In a welding robot's shoulder, this gear takes the servo motor's torque into a reducer. All distances run from the motor's flange face. The motor shaft is 22 mm across, ends at 30 mm, and has a 6 × 6 key and an M5 thread in its end; the pilot ends at 6 mm. A 40 × 62 lip seal runs on the gear between 12 and 19 mm and keeps the reducer's grease out of the motor. Three planets of 54 teeth, module 1.25, lie 45 mm off the axis, with their teeth at 55 to 65 mm. The gear is pushed in through the seal. It sees 28 N m at peak and 3,850 rpm. Yearly need: 1,500.

Planets of 54 teeth at 45 mm call for 18 teeth on this gear. They are 25 mm over the tips and slip through the 40 mm seal, and they run from 54 to 66 mm, 1 mm past the planets on each side.

The motor end is a 40 mm hub from 9 to 34 mm, which is both the seal's running face and the wall round the shaft. A 19 mm neck joins it to the teeth. That is just under the 19.4 mm root, so the hob runs out, and with its 5.5 mm screw hole the neck sees only about 21 MPa at 28 N m.

The hub's front edge has to open the seal's lip as the gear goes in. The free lip of a 40 mm seal is about 38.5 mm; a plain 0.5 mm chamfer would meet it at 39 mm, and could cut or fold it. So the hub tapers smoothly from 40 mm across at 30 mm to 37 mm across at 34 mm, about 20° a side. Its front enters the lip with about 0.75 mm to spare all round, and the taper begins 11 mm past the seal's running face.

Seal and teeth both need a hard surface, so it is 16MnCr5, case-hardened. The bore and the seal's running face are then ground, and the tooth flanks stay as hardened. A groove 29 mm across at the bore's floor lets the keyway slotter run out. A long M5 screw from the toothed end holds the gear on. A copper sealing ring under its head keeps grease from passing through the screw hole and along the keyway to the motor.

The model, in build123d:

```python
"""L input gear."""

import math
from typing import NamedTuple
from build123d import *

PIN_COLLAR = 1  # a diamond pin's collar is so high and so much wider than its shank, and is shut into a counterbore under the joint face
ON_AXIS = (0, 0)
NIP = 0.2
CLEAR = {3: 3.4, 4: 4.5, 5: 5.5, 6: 6.6, 8: 9, 10: 11, 12: 13.5}


def point(axis, at, u=0, v=0):
    """The point that lies at a station of an axis, with the other two coordinates in the order x, y, z."""
    return Vector({"X": (at, u, v), "Y": (u, at, v), "Z": (u, v, at)}[axis])


def polar(r, angle, centre=(0, 0)):
    return centre[0] + r * math.cos(math.radians(angle)), centre[1] + r * math.sin(math.radians(angle))


def ring(d, count, start=0, centre=(0, 0)):
    return tuple(polar(d / 2, start + 360 * k / count, centre) for k in range(count))


class Round(NamedTuple):
    """An arc of an outline by its centre; a negative radius is hollow."""
    u: float
    v: float
    r: float


def normals(rounds):
    """The outward normal of the tangent from each arc to the next."""
    turns = [math.atan2(b.v - a.v, b.u - a.u) - math.acos((a.r - b.r) / math.dist(a[:2], b[:2])) for a, b in zip(rounds, rounds[1:] + rounds[:1])]
    return [(math.cos(t), math.sin(t)) for t in turns]


def disc(d, centre=(0, 0)):
    return (Round(*centre, d / 2),)


def arcs(rounds):
    """Start, middle, end and radius of each arc of an outline."""
    ways, found = normals(rounds), []
    for k, (u, v, r) in enumerate(rounds):
        t0, t1 = (math.degrees(math.atan2(n[1], n[0])) for n in (ways[k - 1], ways[k]))
        turn = (t1 - t0) % 360 if r > 0 else -((t0 - t1) % 360)
        found.append((*(polar(r, t0 + turn * f, (u, v)) for f in (0, 0.5, 1)), r))
    return found


class Holes(NamedTuple):
    """Holes in the face at a station of an axis; out is the side on which that face is open."""
    axis: str
    at: float
    out: int
    spots: tuple
    d: float
    depth: float
    pitch: float = 0  # tapped
    through: bool = False
    sink: tuple = ()  # counterbore: diameter, depth
    reamed: bool = False

    @property
    def drill(self):
        return round(self.d - self.pitch, 2)

    @property
    def drilled(self):
        return self.depth + (0 if self.through else 2 * self.pitch)

    def from_behind(self):
        """The same through holes, from their other end."""
        return self._replace(at=self.at - self.out * self.depth, out=-self.out)


class Pins(NamedTuple):
    """Dowels that clock a joint: its parting face, and the side of the piece that slips over them."""
    axis: str
    at: float
    out: int
    spots: tuple
    d: int
    length: int
    pilot: tuple = ()  # the centre of the joint's pilot, beside which the dowel is a diamond pin

    def pressed(self, through=0):
        sink = (self.d + PIN_COLLAR + NIP, PIN_COLLAR + NIP) if self.pilot else ()
        return Holes(self.axis, self.at, self.out, self.spots, self.d, through or self.length / 2 + 2, through=bool(through), sink=sink, reamed=True)

    def slipped(self, through=0):
        return self.pressed(through)._replace(out=-self.out, sink=())

    def places(self):
        """A diamond pin's x points away from the pilot's centre."""
        foot = self.at - self.out * self.length / 2
        if not self.pilot:
            return [facing(self.axis, foot, self.out, spot) for spot in self.spots]
        feet = [point(self.axis, foot, *spot) for spot in self.spots]
        return [Plane(at, at - point(self.axis, foot, *self.pilot), point(self.axis, self.out)).location for at in feet]


class Turned(NamedTuple):
    """A round piece. Outside and inside read: station, diameter, station, diameter ... station."""
    axis: str
    outside: tuple
    inside: tuple = ()
    edge: float = 0.5  # lead-in chamfer on every proud corner, save in bores of 12 or less

    def contour(self, side):
        """(radius, station) along the outside (1) or the inside (-1)."""
        steps = self.outside if side > 0 else self.inside or (self.outside[0], 0, self.outside[-1])
        stations, radii, found = steps[::2], [d / 2 for d in steps[1::2]], []
        for k, r in enumerate(radii):
            drops = [side * (r - radii[j]) if 0 <= j < len(radii) else r for j in (k - 1, k + 1)]
            a, b = (min(self.edge, max(drop, 0) / 2) * (side > 0 or r > 6) for drop in drops)
            found += [(r - side * a, stations[k])] * bool(a) + [(r, stations[k] + a), (r, stations[k + 1] - b)] + [(r - side * b, stations[k + 1])] * bool(b)
        return found


class Teeth(NamedTuple):
    """Involute spur teeth of 20 degrees between two stations."""
    # The flanks stay as hardened, and bores and journals are ground true to them; the backlash is the room for what the quench moves.
    axis: str
    module: float
    count: int
    start: float
    end: float
    thinned: float = 0.02  # of a module: this gear's share of the backlash

    @property
    def tip(self):
        return self.module * (self.count + 2)

    @property
    def backlash(self):
        return self.thinned * self.module


def facing(axis, at, out=1, spot=(0, 0), turn=0):
    """The place of a piece whose z points along an axis."""
    across = {"X": (0, 1, 0), "Y": (1, 0, 0), "Z": (1, 0, 0)}[axis]
    return Plane(point(axis, at, *spot), across, point(axis, out)).location * Rot(0, 0, turn)


class Cycloid(NamedTuple):
    """A two-stage cycloidal reducer; stations run from the carrier's output face toward the input."""
    od: float
    pilot: float
    nose: float
    bore: float
    flange: tuple
    length: float
    case_circle: float
    case_screws: tuple  # count, size
    carrier_circle: float
    carrier_screws: tuple  # angles within each of three groups, size
    pins: int
    module: float
    sun: int
    planet: int
    carrier_pin: tuple  # radius, angle

    @property
    def ratio(self):
        return 1 + self.pins * self.planet / self.sun

    @property
    def cranks(self):
        return ring(self.module * (self.sun + self.planet), 3)

    @property
    def case_spots(self):
        return ring(self.case_circle, self.case_screws[0], 180 / self.case_screws[0])

    @property
    def carrier_spots(self):
        return tuple(polar(self.carrier_circle / 2, group + a) for group in (60, 180, 300) for a in self.carrier_screws[0])

    @property
    def case_dowel(self):
        return Pins("Z", self.flange[1], -1, ((self.case_circle / 2, 0),), 8, 20, ON_AXIS)

    @property
    def carrier_dowel(self):
        return Pins("Z", 0, 1, (polar(*self.carrier_pin),), 8, 20, ON_AXIS)


class Motor(NamedTuple):
    """An AC servo motor with brake and absolute encoder; the flange face is z = 0 and the shaft points to +z."""
    square: float
    pilot: float
    pilot_h: float
    circle: float
    screw: int
    flange: float
    shaft: float
    shaft_l: float
    frame: float  # the frame, the brake housing and the encoder cap end so far behind the flange face
    brake: float
    length: float
    bearing: tuple
    core: tuple  # diameters of the stator and the rotor, height of the end turns
    rear_sockets: bool = False


L_REDUCER = Cycloid(221, 186, 160, 32, (27, 52), 68, 204, (16, 10), 130, ((-36, -18, 0, 18, 36), 10), 40, 1.25, 18, 54, (68, 0))
U_REDUCER = Cycloid(183, 150, 128, 26, (24, 44), 59, 167, (12, 8), 102, ((-22, 0, 22), 10), 40, 1, 18, 54, (56, 0))
PLANET_W = 10
BIG_MOTOR = Motor(130, 110, 6, 145, 8, 12, 22, 30, 125, 178, 215, (25, 52, 15), (116, 78, 8))  # 9.6 N m ask 15 kPa of its air gap, 78 across and 69 long
S_PINION = Teeth("Z", 1.5, 28, 24, 40)
KEY_W = 6
L_MOTOR_Y = -22
CARRIER_Y = 112  # both carriers meet the lower arm here
U_MOTOR_Y = -47


def input_gear(teeth, neck):
    """The blank of a gear that sits on a main motor's shaft; stations run from the motor's flange face."""
    outside = (9, 40, 34, neck, teeth.start) if neck else (9, 36, teeth.start)
    deep = (8, teeth.end - 30) if teeth.end > 75 else ()
    return Turned("Z", (*outside, teeth.tip, teeth.end), (9, BIG_MOTOR.shaft, BIG_MOTOR.shaft_l, *deep, CLEAR[5], teeth.end))


def sun_teeth(unit, motor_y):
    end = CARRIER_Y - unit.length - motor_y
    return Teeth("Z", unit.module, unit.sun, end - PLANET_W - 2, end)


INPUT_TEETH = {"S": S_PINION, "L": sun_teeth(L_REDUCER, L_MOTOR_Y), "U": sun_teeth(U_REDUCER, U_MOTOR_Y)}
INPUT_GEARS = {"S": input_gear(S_PINION, 0), "L": input_gear(INPUT_TEETH["L"], 19), "U": input_gear(INPUT_TEETH["U"], 15.2)}
MOTOR_KEY_TOP = 13.8  # keyway for a 6 x 6 key on a 22 shaft
KEY_RELIEF_D, KEY_RELIEF_W = 29, 3  # slotting tool and grinding wheel run out into this groove at the bore's floor
LIP_TAPER = ((20.75, 28), (17.75, 36), (20.75, 36))  # radius, station of the cut that leaves the hub 40 across at 30 and 37 across at 34, to open the seal's lip


def profile(axis, at, rounds):
    """The sketch of an outline at a station."""
    if len(rounds) == 1:
        return Face(Wire.make_circle(rounds[0].r, Plane(facing(axis, at, 1, rounds[0][:2], 37))))
    spots = [[point(axis, at, *p) for p in arc[:3]] for arc in arcs(rounds)]
    return Face(Wire([e for a, b in zip(spots, spots[1:] + spots[:1]) for e in (Edge.make_three_point_arc(*a), Edge.make_line(a[2], b[0]))]))


def spun(axis, corners, centre=(0, 0)):
    """A body of revolution through corners (radius, station), with a fillet radius where a third number stands."""
    spots = [point(axis, c[1], *polar(c[0], 53, centre)) for c in corners]
    half = Face(Wire.make_polygon(spots))
    for spot, corner in zip(spots, corners):
        if len(corner) > 2:
            half = half.fillet_2d(corner[2], [half.vertices().sort_by_distance(spot)[0]])
    return Solid.revolve(half, 360, Axis(point(axis, 0, *centre), point(axis, 1)))


def half_section(piece):
    """The sketch that a turned piece is revolved from."""
    corners = piece.contour(1) + piece.contour(-1)[::-1]
    return Face(Wire.make_polygon([point(piece.axis, at, r) for r, at in corners]))


def tube(bore_d, d, start, end):
    return spun("Z", ((bore_d / 2, start), (d / 2, start), (d / 2, end), (bore_d / 2, end)))


def half_tooth(module, count, r, backlash):
    """Half the angle that an involute tooth takes up at a radius, in degrees."""
    pitch_r, pressure = module * count / 2, math.radians(20)
    roll = math.acos(min(pitch_r * math.cos(pressure) / r, 1))
    return math.degrees((math.pi * module / 2 - backlash) / (2 * pitch_r) + math.tan(pressure) - pressure - math.tan(roll) + roll)


def cut_teeth(t):
    """Cuts the gaps of a spur gear in the part being built. The first tooth points along the next axis."""
    pitch_r, first = t.module * t.count / 2, 90 * (t.axis == "Y")
    root, top = pitch_r - 1.25 * t.module, pitch_r + 1.1 * t.module
    foot = max(root, pitch_r * math.cos(math.radians(20)))
    edges = []
    for k in range(t.count):
        at = lambda r, side, k=k: point(t.axis, t.start, *polar(r, first + 360 * k / t.count + side * half_tooth(t.module, t.count, r, t.backlash)))
        for side in (-1, 1):
            edges.append(Edge.make_three_point_arc(*(at(r, side) for r in (foot, (foot + top) / 2, top))))
            edges += [Edge.make_line(at(root, side), at(foot, side))] if foot > root else []
        edges += [Edge.make_line(at(top, -1), at(top, 1)), Edge.make_line(at(root, 1), at(root, -1, k + 1))]
    gaps = Face(profile(t.axis, t.start, disc(2 * top + 1)).outer_wire(), [Wire(edges)])
    extrude(gaps, t.end - t.start, point(t.axis, 1), mode=Mode.SUBTRACT)


axis = "L"

blank = INPUT_GEARS[axis]
with BuildPart() as gear:
    revolve(half_section(blank), Axis.Z)
    add(spun("Z", LIP_TAPER), mode=Mode.SUBTRACT)
    cut_teeth(INPUT_TEETH[axis])
    with BuildSketch(Plane.XY.offset(blank.inside[0])):
        Rectangle(MOTOR_KEY_TOP, KEY_W, align=(Align.MIN, Align.CENTER))
    extrude(amount=blank.inside[2] - blank.inside[0], mode=Mode.SUBTRACT)
    add(tube(0, KEY_RELIEF_D, blank.inside[2] - KEY_RELIEF_W, blank.inside[2]), mode=Mode.SUBTRACT)

result = gear.part
```
